On this carrier stands the inside of a benchtop centrifuge: with x to the right and y to the back of the spindle, M8 pillars at (±72, ±26) under a bowl that must stop a rotor bursting at 11,000 rpm, and M4 rubber mounts at (0, 40) and (±34.6, −20) under the motor. M4 screws and studs enter at (−100, −29), (74, −128), (74, −48), (±14, 99) and four from (90, −6) to (90, 36) (these hold earth tags, whose sleeves reach x 108 and hang 0.5 mm below the carrier's top), M3 screws and studs at (±65, 57), (±65, 100), (−2, 57), (−105, 1) and (−85, 19), and M3 screws pass up into the power supply at x −71.5 and 45.5, y −123.5 and −46.5. The base has 4.4 mm pins at (96, −22) and (−90, 48), screw bosses at (±30, −143) and (±104, 48), M5 foot studs at (±62, −125.5) and (±62, 77), and posts passing at (±118.5, −59), 16 mm across, and (±90, 78), 18 mm across; a drain pipe 12 mm across passes at (−100.5, −80); 3,000 a year, other parts taking 5.1 of the 8 kg allowed.

A bursting rotor throws its load into the four pillars, so they need a stiff metal footing that doesn't depend on the plastic base. One flat plate of S235 gives it, and carries the motor and electrics as well. It is laser-cut, drilled, tapped and zinc-plated, with no bends.

The plate is 6 mm thick, so pillars, mounts and feet screw straight into it and need no nuts underneath. With about 39,400 mm² of area it weighs 1.9 kg (39,400 × 6 × 7.85 × 10⁻⁶). At 10 mm it would weigh 3.1 kg and bring the machine to 8.2 kg, over the limit.

The outline follows its neighbours. It is 228 mm wide at most, but draws in to x ±82 at the front and ±75 at the back, where the base's posts and the drain pipe pass. A 44 mm hole under the motor and an 80 × 56 mm window under the supply let air reach both. The pins enter 5 mm holes, and the base's screws pass through 4.2 mm holes.

CAD program (build123d, mm):

```python
"""Chassis."""

from math import cos, radians, sin
from build123d import *

FEET = [(s * 62, y) for y in (-125.5, 77) for s in (1, -1)]  # front pair, then rear pair
FOOT_STUD_D = 5
CHASSIS_Z = 33
CHASSIS_T = 6
BED_Z = CHASSIS_Z + CHASSIS_T
CHASSIS_SCREWS, CHASSIS_PINS, CHASSIS_PIN_D = [(s * x, y) for x, y in ((30, -143), (104, 48)) for s in (1, -1)], [(96, -22), (-90, 48)], 5
MOUNTS = [(40 * cos(radians(a)), 40 * sin(radians(a))) for a in (90, 210, 330)]
PILLARS = [(x, y) for x in (-72, 72) for y in (-26, 26)]
PILLAR_D = 8
SUPPLY, SUPPLY_SCREWS = Pos(-13, -85, BED_Z), [(x, y) for x in (-58.5, 58.5) for y in (-38.5, 38.5)]
SHIELD_POSTS = [(-100, -29), (74, -128), (74, -48)]
STANDOFF_H = 8
DRIVE_BOARD = Pos(0, 80, BED_Z + STANDOFF_H)
DRIVE_BOARD_SCREWS = [(x, y) for x in (-65, 65) for y in (-23, 20)] + [(-2, -23)]
RESISTOR, RESISTOR_SCREWS = Pos(-95, 10, BED_Z), [(-10, -9), (10, 9)]
EARTHS = [(90, 36 - 14 * k) for k in range(4)]
BRACKET_SCREWS = [(-14, 99), (14, 99)]
CUT = Mode.SUBTRACT


def outline(*corners):
    """A face through corners (x, y) or (x, y, radius)."""
    with BuildSketch() as sketch:
        add(Face(Wire.make_polygon([c[:2] for c in corners])))
        for x, y, radius in (c for c in corners if len(c) == 3):
            fillet(sketch.vertices().sort_by_distance((x, y, 0))[0], radius)
    return sketch.face()


def both_sides(*corners):
    return outline(*corners, *[(-c[0], *c[1:]) for c in reversed(corners)])


def spots(frame, points):
    return [tuple((frame * Pos(p)).position)[:2] for p in points]


CHASSIS_TAPS = {PILLAR_D: PILLARS, FOOT_STUD_D: FEET, 4: MOUNTS + SHIELD_POSTS + EARTHS + BRACKET_SCREWS, 3: spots(DRIVE_BOARD, DRIVE_BOARD_SCREWS) + spots(RESISTOR, RESISTOR_SCREWS)}
CHASSIS_HOLES = {CHASSIS_PIN_D: CHASSIS_PINS, 4.2: CHASSIS_SCREWS, 3.4: spots(SUPPLY, SUPPLY_SCREWS)}


def chassis_face():
    with BuildSketch() as face:
        add(both_sides((38, -150, 8), (82, -135, 8), (82, -56, 10), (110, -38, 10), (114, 56, 6), (75, 56, 6), (75, 106, 8)))
        Circle(22, mode=CUT)  # air for the motor and the supply
        with Locations(spots(SUPPLY, [(0, 0)])):
            RectangleRounded(80, 56, 10, mode=CUT)
        with Locations((EARTHS[0][0] + 27, (EARTHS[0][1] + EARTHS[-1][1]) / 2)):  # room for the earth tags' sleeves
            RectangleRounded(40, 52, 4, mode=CUT)
    return face.face()


with BuildPart() as chassis:
    extrude(chassis_face(), CHASSIS_T, (0, 0, 1))
    for d, places in [*CHASSIS_TAPS.items(), *CHASSIS_HOLES.items()]:
        with Locations(places):
            Hole(d / 2)

result = chassis.part
```
